- Holds the ring through which a parafoil's brake line leaves the vehicle's roof, so that the line pulls on the frame and not on the plastic skin.
- Datum: the line's upright axis, at the level of the roof rail's underside.
- Ring: M22 thread, 12 mm long, with a 32 mm flange, 33.5 mm high, above and a 6 mm thick nut, 27 mm across flats, below.
- Steel arch, upright: its face is 23.5 mm ahead of the axis.
- Steel roof rail, 25 mm square: its centre is 60 mm to one side, its underside at datum level.
- Hang plate for the wing, 8 mm thick, bolted flat to the rail's face toward the line: its lower edge passes 0.5 mm above datum level.
- Line load 800 N. It arrives from below and may leave at 45° to any side, so the ring is pushed sideways with about 570 N and down with 230 N.
- One on the left and one on the right of each vehicle; 80 a year.

Most of the load is sideways, and a level plate takes that push in its own plane, where it is stiffest. The push enters at the ring's mouth, up to 33.5 mm above the plate, so it also tips the ring and bends the plate. A flat piece of S355, cut by laser, can be welded to both neighbours and needs no bend.

The plate fills the corner between arch and rail. One edge, 82 mm long, butts against the arch. The side edge runs to the rail's centre line, so the plate laps 12.5 mm under the rail and can be welded there too, along that edge from below. The rail's lower edge toward the line stays free of weld, so that the hang plate lies flat. Held on two sides, it can't fold about either seam.

It is 4 mm thick. When the line pulls away from the arch, the plate is bent at that seam with at most 570 x 35.5 + 230 x 39.5 = 29,300 N mm. If only the nearest 44 mm of the seam took this, the stress would be 250 MPa, and S355 yields at 355 MPa. With the 6 mm nut the plate uses 10 of the ring's 12 mm of thread. The 22.5 mm hole leaves 10.7 mm of plate to the free edges, and the free corner is rounded to 18 mm. Since the plate is flat, it serves the other side of the vehicle when turned over.

CAD program (build123d, mm):

```python
"""Fairlead bracket. Lies in the corner of the middle arch and a roof rail, so that a brake line loads the frame; its origin is the line.
Drawn as on the vehicle's right: z = 0 is the plate's underside, 4 below the rail's."""

from build123d import *

SPLIT_X = 1037
ARCH_X = (285, SPLIT_X, 1760)
ROOF_RAIL_Y = 220
ARCH_T = 3
PLATE_T = 4
WINCH_Y = 160
FAIRLEAD_X = 1062
PANEL_THREAD = 22


def holes(d, points):
    with Locations(*points):
        Circle(d / 2, mode=Mode.SUBTRACT)


def outline(points, radius=0, mode=Mode.ADD):
    """A polygon with rounded corners: one radius for all, or one for each."""
    radii = radius if isinstance(radius, (list, tuple)) else [radius] * len(points)
    area = sum(a[0] * b[1] - a[1] * b[0] for a, b in zip(points, [*points[1:], points[0]]))
    with BuildSketch() as sketch:
        Polygon(*(points if area > 0 else points[::-1]), align=None)
        rounded(sketch, points, radii)
    add(sketch.sketch, mode=mode)


def rounded(sketch, points, radii):
    for point, radius in zip(points, radii):
        if radius:
            fillet(sketch.vertices().sort_by_distance(point)[0], radius)


front, rail = ARCH_X[1] + ARCH_T / 2 - FAIRLEAD_X, ROOF_RAIL_Y - WINCH_Y
with BuildPart() as part:
    with BuildSketch():
        outline([(front, -22), (22, -22), (22, rail), (front, rail)], (0, 18, 3, 0))
        holes(PANEL_THREAD + 0.5, [(0, 0)])
    extrude(amount=PLATE_T)

result = part.part
```
